- The part supports the free end of a gripper's worm and joins the two side plates there.
- Datum: its face toward the worm, on the worm axis; z away from the worm, x across the plates.
- Side plates: inner faces at x = ±12, two M3 screws each, at y = ±8, z = 3.
- Thrust bearing: a Ø12 washer presses on the datum face, with its balls on Ø8.5. Load 150 N, up to 250 N if the worm runs with little friction.
- The Ø5 journal runs through to z = 6 in a 5 × 10 × 4 ball bearing, which takes side load only.
- Moving links on both sides fill the space between the plates beyond y = ±13.
- The bearing is put in before the part goes over the journal.
- Greased, dry, inside covers that are open toward the fingers. 600 a year.

When the fingers grip, the worm pushes against this piece, so the thrust washer needs metal under its ball track. The through hole is Ø7.5, smaller than the 8.5 mm track and well clear of the Ø5 journal.

The ball bearing's seat is bored from the far side, Ø9.99 and 4 mm deep. That leaves a 2 mm shoulder between the two bearings. The outer ring is pressed in and the journal slides, so axial load stays on the thrust bearing.

The block is 24 × 23 × 6 mm, milled from 6061-T6 and anodised. The ball bearing's seat is plugged for the anodising: a 10 µm coat would narrow it by about 0.01 mm and double the press. Its 24 mm width spaces the side plates. Its half length of 11.5 mm keeps it out of the links' way by at least 1.5 mm. Four M3 side threads, 6 mm deep, carry the thrust into the plates: about 63 N a screw at 250 N.

CAD program (build123d, mm):

```python
"""Nose bridge."""

import math
from types import SimpleNamespace as Sizes
from build123d import *

SEAT_PRESS = 0.005
LEAD_IN = 0.4
FRAME_GAP = 24
BRIDGE_T = 6
NOSE_SCREW_Y = 8
NOSE_HOLE = 7.5
WORM_BEARING = (5, 10, 4)
PITCH = {2: 0.4, 2.5: 0.45, 3: 0.5, 4: 0.7, 6: 1, 8: 1}


def chamfered(corners):
    """A turned profile (r, z); a third number chamfers that corner."""
    out = []
    for k, (r, z, *size) in enumerate(corners):
        for other in (corners[k - 1], corners[(k + 1) % len(corners)]) if size else ():
            share = size[0] / math.dist((r, z), other[:2])
            out.append((r + (other[0] - r) * share, z + (other[1] - z) * share))
        if not size:
            out.append((r, z))
    return list(dict.fromkeys(out))


def section(corners):
    return Face(Wire.make_polygon([(r, 0, z) for r, z in chamfered(corners)]))


def turned(corners):
    return Solid.revolve(section(corners), 360, Axis.Z)


def tapped(places, screw, thread, blind=True, depth=0):
    return [Sizes(place=p, d=screw - PITCH[screw], depth=depth or thread + 2 * PITCH[screw] * blind, sink=0, ream=False, blind=blind, tap=screw, thread=thread) for p in places]


def drilled(holes):
    """What the holes take away."""
    tools = []
    for h in holes:
        r, end = h.d / 2, -h.depth - (0 if h.blind else 0.4)
        if h.tap:
            wall = [(h.tap / 2, 0.2), (h.tap / 2, -h.thread), (r, -h.thread), (r, end)] if h.blind else [(h.tap / 2, 0.2), (h.tap / 2, end)]
        else:
            wall = [(h.sink / 2 + 0.2, 0.2), (r, r - h.sink / 2), (r, end)] if h.sink else [(r, 0.2), (r, end)]
        point = 0.6 * r if h.blind and not h.ream else 0
        tools.append(h.place * turned([(0, 0.2), *wall, (0, end - point)]))
    return tools


def bore(r, mouth, end):
    """A bore with a lead-in at its mouth."""
    lead = math.copysign(LEAD_IN, end - mouth)
    return turned([(0, mouth - lead), (r + 2 * LEAD_IN, mouth - lead), (r, mouth + lead), (r, end), (0, end)])


def bridge_outline(y):
    with BuildSketch() as outline:
        Rectangle(FRAME_GAP, 2 * y + 7)
    return outline.sketch


def bridge_threads(y):
    return tapped([Rot(0, 0, a) * Pos(FRAME_GAP / 2, side * y, BRIDGE_T / 2) * Rot(0, 90, 0) for a in (0, 180) for side in (1, -1)], 3, 6)


with BuildPart() as bridge:
    extrude(bridge_outline(NOSE_SCREW_Y), BRIDGE_T)
    Hole(NOSE_HOLE / 2)
    add([bore(WORM_BEARING[1] / 2 - SEAT_PRESS, BRIDGE_T, BRIDGE_T - WORM_BEARING[2]), *drilled(bridge_threads(NOSE_SCREW_Y))], mode=Mode.SUBTRACT)

result = bridge.part
```
